- Left wall of a tilting camera's cage on a small quadcopter. Datum: x forward from the frame's centre, y up from the floor, mm.
- Lower deck: 1.5 thick, top at y = 9.5. It has a closed slot from x = 41.6 to 45.35 and an open one from x = 51.65 forward.
- Upper deck: 1.5 thick, underside at y = 29.5, slot from x = 31.3 to 37.1, front edge at x = 51.25. It is screwed down on standoffs of 20 ±0.03 and must clamp this part.
- All slots are 2.9 wide, centred 11.6 from the frame's midplane.
- Front board: a circuit board over the lower deck, on a 20 or 25.5 hole square centred at x = 25.5 on the midplane. This part's back must go round it.
- Cross bars: 3.6 in diameter, M2, at (57.5, 36.5) and (67.3, 10.5). They end 11 from the midplane.
- Camera pivot: M2, at (61.6, 24). A 17.2 disc turns on it ±15°, with two 3.2 pegs at 6.6 radius, level at mid-tilt. This part must stop it.
- Load: half of a 10 g camera at 64 m/s², about 0.3 N, and knocks from the front.
- 3,000 a year, low cost.

This plate has no screws into the decks: its edges hold it. A tenon drops into the closed slot and a foot into the open one, 6.4 mm apart over a 6.3 mm bridge. The foot takes a knock from the front. A tab enters the upper deck. From seat to shoulder the plate is 20.1 ±0.03 mm, so at least 0.04 mm of pinch remains over the standoffs. Small round reliefs at the roots of tab, tenon and foot let the decks seat fully.

Loads are light, so phenolic laminate is enough, and routing gives the profile. Sheet of 3 mm nominal varies too much for a 2.9 mm slot, so I face it to 2.8 mm. The bars end 2 mm inside the outer face, so the nose is thinned to 2 mm from within.

Two arc slots, 3.5 mm wide, take the pegs and stop them after 30° of travel. The nose bows forward round both bars and shields the camera's sides.

CAD program (OpenSCAD, mm):

```openscad
// Left camera plate. It straddles a bridge of the middle plate between tenon and foot, and the top plate clamps it down. The inner face is up.

$fn = 192;
eps = 0.01;

BOTTOM_Z = 2;  // the frame stands on its bumpers' skids, with the lower screws' heads clear of the floor
BOTTOM_T = 2;
ARM_T = 4;
MIDDLE_T = 1.5;
STANDOFF_L = 20;
TOP_T = 1.5;
ARM_Z = BOTTOM_Z + BOTTOM_T;
MIDDLE_Z = ARM_Z + ARM_T;
STANDOFF_Z = MIDDLE_Z + MIDDLE_T;
TOP_Z = STANDOFF_Z + STANDOFF_L;
FRAME_H = TOP_Z + TOP_T;
CLEAR_D = 2.2;  // ISO 273, fine
CHEEK_T = 2.8;
CHEEK_NOSE_T = 2;
CAGE_PINCH = 0.1;  // from seat to shoulder a plate is this much taller than the standoffs, so the front screws clamp the cage
SEAT_Z = STANDOFF_Z - CAGE_PINCH / 2;  // each deck gives half of it
SHOULDER_Z = TOP_Z + CAGE_PINCH / 2;
RELIEF_R = 0.9;
TAB_FROM = 31.4;
TAB_TO = 37;
SEAT = 51.7;  // where the plate's foot meets the end of its open slot
TENON_FROM = 42;  // stands in the middle plate, so that the cage can't swing out
TENON_TO = 45.3;
TENON_H = 1.4;
BROW = 51.7;  // where the plate rises in front of the top plate
BACK_HEEL = [TENON_FROM, STANDOFF_Z + 1.5];  // round the front board
BACK_WAIST = [46.5, STANDOFF_Z + 6];
BACK_KNEE = 45.5;
TAIL_END = 28;
TAIL_H = 3.5;
UPPER_BAR = [57.5, STANDOFF_Z + 27];
LOWER_BAR = [67.3, STANDOFF_Z + 1];
BAR_BOSS_R = 3.3;
NOSE_R = 19.6;
CHEEK_CORNER_R = 1;
CHEEK_KNEE_R = 5;
TAB_R = 0.5;
STEP_REAR = 51;
STEP_FOOT = 57.5;
STEP_Z = STANDOFF_Z + 1.7;
STEP_R = 2.5;
PIVOT = [61.6, STANDOFF_Z + 14.5];  // a camera 20 high that reaches 11 behind it clears deck and bars
TILT_MIN = 10;
TILT_MAX = 40;
PEG_R = 6.6;
PEG_D = 3.2;
PEG_PLAY = 0.3;
PEG_SLOT_W = PEG_D + PEG_PLAY;

function polar(centre, length, angle) = centre + length * [cos(angle), sin(angle)];

function heading(a, b) = atan2(b.y - a.y, b.x - a.x);

function unit(v) = v / norm(v);

function arc(centre, radius, from, to) =
    let (steps = ceil(abs(to - from) * $fn / 360))
    [for (k = [0:steps]) polar(centre, radius, from + (to - from) * k / steps)];

// The centre of the bow round two equal lobes
function bridge(a, b, lobe, radius) =
    let (rise = sqrt(pow(radius - lobe, 2) - pow(norm(b - a), 2) / 4))
    polar((a + b) / 2, rise, heading(a, b) + 90);

function round_corner(before, corner, after, radius) =
    radius == 0 ? [corner] :
    let (
        u = unit(before - corner),
        v = unit(after - corner),
        half = acos(u * v) / 2,
        centre = corner + unit(u + v) * radius / sin(half),
        start = heading(centre, corner + u * radius / tan(half)),
        turn = sign(cross(-u, v)) * (180 - 2 * half)
    )
    arc(centre, radius, start, start + turn);

// The outline through these corners, each given as [point, radius]
function outline(corners) =
    let (n = len(corners))
    [for (k = [0:n - 1])
        each round_corner(corners[(k + n - 1) % n][0], corners[k][0], corners[(k + 1) % n][0], corners[k][1])];

// Where the camera plate is thinned from the inside, for the insert and the cross bars.
module cheek_step() {
    far = LOWER_BAR.x + NOSE_R;
    high = UPPER_BAR.y + 2 * BAR_BOSS_R;
    polygon(outline([
        [[STEP_REAR, high], 0],
        [[STEP_REAR, STEP_Z], STEP_R],
        [[STEP_FOOT, STEP_Z], CHEEK_CORNER_R],
        [[STEP_FOOT, 0], 0],
        [[far, 0], 0],
        [[far, high], 0]
    ]));
}

module arc_slot(pivot, radius, middle, span, width) {
    from = middle - span / 2;
    to = middle + span / 2;
    polygon(concat(
        arc(pivot, radius + width / 2, from, to),
        arc(polar(pivot, radius, to), width / 2, to, to + 180),
        arc(pivot, radius - width / 2, to, from),
        arc(polar(pivot, radius, from), width / 2, from + 180, from + 360)
    ));
}

sole = LOWER_BAR.y - BAR_BOSS_R;
toe = STANDOFF_Z - TENON_H;
belly = TOP_Z - TAIL_H;
brow = [BROW, SHOULDER_Z];

bow = bridge(LOWER_BAR, UPPER_BAR, BAR_BOSS_R, NOSE_R);
bow_from = heading(bow, LOWER_BAR);
bow_to = heading(bow, UPPER_BAR);
brow_angle = heading(UPPER_BAR, brow) + asin(BAR_BOSS_R / norm(brow - UPPER_BAR)) + 270;
nose = concat(
    arc(LOWER_BAR, BAR_BOSS_R, -90, bow_from),
    arc(bow, NOSE_R, bow_from, bow_to),
    arc(UPPER_BAR, BAR_BOSS_R, bow_to, brow_angle)
);

module profile() {
    difference() {
        union() {
            polygon(outline(concat(
                [for (point = nose) [point, 0]],
                [
                    // tail
                    [brow, CHEEK_CORNER_R],
                    [[TAIL_END, SHOULDER_Z], CHEEK_CORNER_R],
                    [[TAIL_END, belly], CHEEK_CORNER_R],
                    // back
                    [[BACK_KNEE, belly], CHEEK_KNEE_R],
                    [BACK_WAIST, CHEEK_KNEE_R],
                    [BACK_HEEL, CHEEK_CORNER_R],
                    // tenon
                    [[TENON_FROM, toe], TAB_R],
                    [[TENON_TO, toe], TAB_R],
                    // seat and foot
                    [[TENON_TO, SEAT_Z], 0],
                    [[SEAT, SEAT_Z], 0],
                    [[SEAT, sole], CHEEK_CORNER_R]
                ]
            )));
            // tab
            polygon(outline([
                [[TAB_FROM, TOP_Z], 0],
                [[TAB_TO, TOP_Z], 0],
                [[TAB_TO, FRAME_H], TAB_R],
                [[TAB_FROM, FRAME_H], TAB_R]
            ]));
        }
        // Reliefs let both plates down to the roots of tab, tenon and foot
        for (root = [
            [TAB_FROM - RELIEF_R, SHOULDER_Z],
            [TAB_TO + RELIEF_R, SHOULDER_Z],
            [TENON_TO + RELIEF_R, SEAT_Z],
            [SEAT - RELIEF_R, SEAT_Z]
        ])
            translate(root) circle(RELIEF_R);
        for (angle = [0, 180])
            arc_slot(PIVOT, PEG_R, angle, TILT_MAX - TILT_MIN - PEG_PLAY / PEG_R * 180 / PI, PEG_SLOT_W);
    }
}

difference() {
    linear_extrude(CHEEK_T) profile();
    translate([0, 0, CHEEK_NOSE_T]) linear_extrude(CHEEK_T) cheek_step();
    for (hole = [UPPER_BAR, LOWER_BAR, PIVOT])
        translate([hole.x, hole.y, -eps]) cylinder(d = CLEAR_D, h = CHEEK_T + 2 * eps);
}
```
